- The magnet body of a spring-applied motor brake: it carries coil and springs and pulls a steel armature 0.25 mm toward itself.
- Datum: its mounting face and the shaft axis.
- Mounting side: a spigot of 51.9 mm diameter, 2 mm high; M4 screws reaching 7 mm in, on a 60 mm circle at 90°, 210° and 330°; a 5 mm dowel, 4 mm proud, 51 mm out at 30°.
- A bearing of 47 mm diameter passes right through at assembly.
- Coil: a potted ring, 70.4 to 91.6 mm in diameter and 15 mm high, two 1.4 mm leads leaving at 270°, side by side at 2 mm centres, 18 mm above the mounting face.
- Twelve springs, 7 mm in diameter, each giving 75 N at 17.25 mm long.
- Three spacers, 7 mm in diameter, on a 102 mm circle at 90°, 210° and 330°, with M4 screws reaching 9.3 mm in.
- Holding torque up to 26 N m. Surrounding room: 120 mm diameter.
- 3,000 a year.

The body is the coil's flux path, so it is solid soft steel, S235. It is nearly all round: turned from bar, then grooved and drilled on a mill, with the pole face ground.

It is 112 mm across and 22 mm high. The 48 mm bore lets the bearing through with 0.5 mm a side, and a 52 mm recess centres the body on its spigot.

A groove from 70 to 92 mm, 16 mm deep, takes the coil and parts the inner pole from the outer. The 6 mm left behind it closes the flux path.

The springs sit in the outer pole, in 7.5 mm pockets, 17 mm deep. They share the spacers' circle at an even 24°, so the force is well spread. A spring is 17.25 mm long when the armature stands 0.25 mm away.

The 5.2 mm dowel hole fixes the angle; 26 N m would put 510 N on the pin. The leads lie in a slot open at the pole face, so the coil drops in with its leads attached.

The part in OpenSCAD (millimetres):

```openscad
// Brake body.

$fn = 96;
eps = 0.01;

LEAD_IN = 0.5;
THREAD_D = 4;
PITCH = 0.7;
TAP_DRILL = 3.3;
BRAKE_PILOT_D = 52;
BOSS_PCD = 60;
BRAKE_SCREW_ANGLE = 90;
CARRIER_SCREW_ANGLE = 30;
DOWEL_D = 5;
DOWEL_R = 51;
DOWEL_OUT = 4;
// the rear bearing passes through the whole brake
BRAKE_D = 112;
BRAKE_BORE = 48;
BRAKE_H = 22;
BRAKE_RECESS_H = 3;
DOWEL_PLAY = 0.2;
FIELD_ID = 70;
FIELD_OD = 92;
FIELD_DEPTH = 16;
SPACER_PCD = 102;
SPACER_ANGLE = 90;
SPRINGS = 12;
POCKET_D = 7.5;
POCKET_DEPTH = 17;
LEAD_SLOT_W = 5;
LEAD_SLOT_DEPTH = 6;
BRAKE_THREAD = 11;

BRAKE_RIM = [
    [BRAKE_D / 2 - LEAD_IN, 0],
    [BRAKE_D / 2, LEAD_IN],
    [BRAKE_D / 2, BRAKE_H - LEAD_IN],
    [BRAKE_D / 2 - LEAD_IN, BRAKE_H]
];
BRAKE_MOUTH = [
    [BRAKE_BORE / 2 + 2 * LEAD_IN, BRAKE_H],
    [BRAKE_BORE / 2, BRAKE_H - 2 * LEAD_IN]
];
BRAKE_RECESS = [
    [BRAKE_BORE / 2, BRAKE_RECESS_H],
    [BRAKE_PILOT_D / 2, BRAKE_RECESS_H],
    [BRAKE_PILOT_D / 2, LEAD_IN],
    [BRAKE_PILOT_D / 2 + LEAD_IN, 0]
];

function lean(height, draft) = height * tan(draft);

function drill_depth(depth) = depth + 3 * PITCH;

module polar(radius, angle) {
    translate([radius * cos(angle), radius * sin(angle), 0])
        children();
}

// A blind tapped hole, downward from z = 0, with the drill's point.
module tapped(depth) {
    core = TAP_DRILL / 2;
    floor_z = drill_depth(depth);
    rotate_extrude()
        polygon([
            [0, eps],
            [0, -floor_z - lean(core, 20)],
            [core, -floor_z],
            [core, -depth],
            [THREAD_D / 2, -depth],
            [THREAD_D / 2, eps]
        ]);
}

// The dowel's hole, upward from z = 0, with a lead-in.
module dowel_hole() {
    r = (DOWEL_D + DOWEL_PLAY) / 2;
    rotate_extrude()
        polygon([
            [0, -eps],
            [r + LEAD_IN + eps, -eps],
            [r, LEAD_IN],
            [r, DOWEL_OUT + 1],
            [0, DOWEL_OUT + 1]
        ]);
}

difference() {
    rotate_extrude($fn = 240)
        polygon(concat(BRAKE_RIM, BRAKE_MOUTH, BRAKE_RECESS));

    // the coil's groove between the two poles, and the spring pockets
    translate([0, 0, BRAKE_H - FIELD_DEPTH])
        linear_extrude(FIELD_DEPTH + eps)
            difference() {
                circle(d = FIELD_OD, $fn = 240);
                circle(d = FIELD_ID, $fn = 240);
            }
    for (k = [0 : SPRINGS + 2])
        if (k % (SPRINGS / 3 + 1) != 0)
            polar(SPACER_PCD / 2, SPACER_ANGLE + k * 360 / (SPRINGS + 3))
                translate([0, 0, BRAKE_H - POCKET_DEPTH])
                    cylinder(d = POCKET_D, h = POCKET_DEPTH + eps);

    for (k = [0 : 2]) {
        polar(SPACER_PCD / 2, SPACER_ANGLE + k * 120)
            translate([0, 0, BRAKE_H])
                tapped(BRAKE_THREAD);
        polar(BOSS_PCD / 2, BRAKE_SCREW_ANGLE + k * 120)
            rotate([180, 0, 0])
                tapped(BRAKE_THREAD);
    }

    // the dowel's hole, and the leads' slot through the outer pole
    polar(DOWEL_R, CARRIER_SCREW_ANGLE)
        dowel_hole();
    translate([-LEAD_SLOT_W / 2, -(FIELD_ID + FIELD_OD) / 4 - BRAKE_D / 4, BRAKE_H - LEAD_SLOT_DEPTH])
        cube([LEAD_SLOT_W, BRAKE_D / 4, LEAD_SLOT_DEPTH + eps]);
}
```
